Front half of a belt-worn control box, for 20 boxes a year. It closes over a 300 g battery pack and carries the power switch.

Measure from the box's middle, seen from the front, x right and y up; heights are from the rim of the rear half. That half is 74 x 138 mm outside with 4 mm corners and a 1.2 mm wall. It has four posts at x = ±26, y = ±50.5, with 2.3 mm holes 11 mm deep for 2.9 mm tapping screws.

The pack is 68 mm wide, spans y = −46 to 46 with its end foam, and rises to 16.4 mm. It must be held down softly, by a 2 mm foam pad. The switch snaps into an opening 19.4 x 13 mm in the top end wall, centred at x = 11 and 9.2 mm high.

The lid may stand up to 23 mm high. Expect knocks and frequent handling.

The pack sets the depth. At 19 mm high with a 1.2 mm face, the lid leaves 1.4 mm over the pack, so the 2 mm pad is squeezed by 0.6 mm and holds it without rattling.

It is a shell of printed PA12, made face down and painted. No mould is needed for twenty a year, and posts, openings and tongues cost no extra set-up.

Four 9 mm posts stand over those of the rear half. Their inner edges lie at y = ±46, so the pack with its end foam just fits between them. The screw heads sit in 6 mm bores, 8.5 mm below the face, so a 19 mm screw bites about 8.5 mm into the rear half.

Near the ends of the long walls, four tongues reach 2 mm into the rear half with 0.25 mm of play and keep the thin walls in line. A 0.6 mm chamfer round the rim hides a small mismatch at the seam.

The switch opening leaves 2.7 mm of wall to the rim. A step 0.4 mm deep runs along both long edges of the face.

CAD program (CadQuery, mm):

```python
"""Box lid. Built with its face on z = 0 and turned over about y when it is fitted."""

import cadquery as cq

BOX_W = 74
BOX_L = 138
BOX_DEEP = 38
BOX_WALL = 1.2
BOX_R = 4
BOX_SEAM, BOX_SHADOW, BOX_LIP, BOX_REBATE = 19, 0.6, 2, (4.5, 0.4)
BOX_SCREWS, BOX_SCREW_Z = [(x, y) for x in (-26, 26) for y in (-50.5, 50.5)], 29.5
SWITCH_AT = (11, 28.2)
SWITCH_CUT = (19.4, 13)


def box_half(depth):
    """A shell with its floor on z = 0, open at depth."""
    half = (
        cq.Workplane("XY")
        .rect(BOX_W, BOX_L)
        .extrude(depth)
        .edges("|Z")
        .fillet(BOX_R)
        .faces("<Z")
        .edges()
        .fillet(1.5)
        .faces(">Z")
        .edges()
        .chamfer(BOX_SHADOW)
    )
    cavity = (
        cq.Workplane("XY", origin=(0, 0, BOX_WALL))
        .rect(BOX_W - 2 * BOX_WALL, BOX_L - 2 * BOX_WALL)
        .extrude(depth)
        .edges("|Z")
        .fillet(BOX_R - BOX_WALL)
    )
    return half.cut(cavity)


depth, inner = BOX_DEEP - BOX_SEAM, BOX_W / 2 - BOX_WALL

# a shallow step along both long edges
rebates = cq.Workplane("XY").rarray(BOX_W, 1, 2, 1).rect(2 * BOX_REBATE[0], BOX_L).extrude(BOX_REBATE[1])
posts = cq.Workplane("XY", origin=(0, 0, 1)).pushPoints(BOX_SCREWS).circle(4.5).extrude(depth - 1)

# tongues at the ends of the long walls locate the lid
tongues = (
    cq.Workplane("XZ", origin=(0, -(BOX_L / 2 - BOX_WALL - 12), 0))
    .polyline([
        (inner + 0.5, depth - 4),
        (inner + 0.5, depth),
        (inner - 0.25, depth),
        (inner - 0.25, depth + BOX_LIP - 0.4),
        (inner - 0.6, depth + BOX_LIP),
        (inner - 1.5, depth + BOX_LIP),
        (inner - 1.5, depth - 2),
    ])
    .close()
    .extrude(-8)
    .mirror("YZ", union=True)
    .mirror("XZ", union=True)
)

switch = cq.Workplane("XY", origin=(-SWITCH_AT[0], BOX_L / 2, BOX_DEEP - SWITCH_AT[1])).box(
    SWITCH_CUT[0], 2 * BOX_WALL + 0.2, SWITCH_CUT[1]
)

lid = (
    box_half(depth)
    .cut(rebates)
    .union(posts)
    .copyWorkplane(cq.Workplane("XY").workplane(invert=True))
    .pushPoints(BOX_SCREWS)
    .cboreHole(3.2, 6, BOX_DEEP - BOX_SCREW_Z, depth)
    .union(tongues)
    .cut(switch)
)

result = lid
```
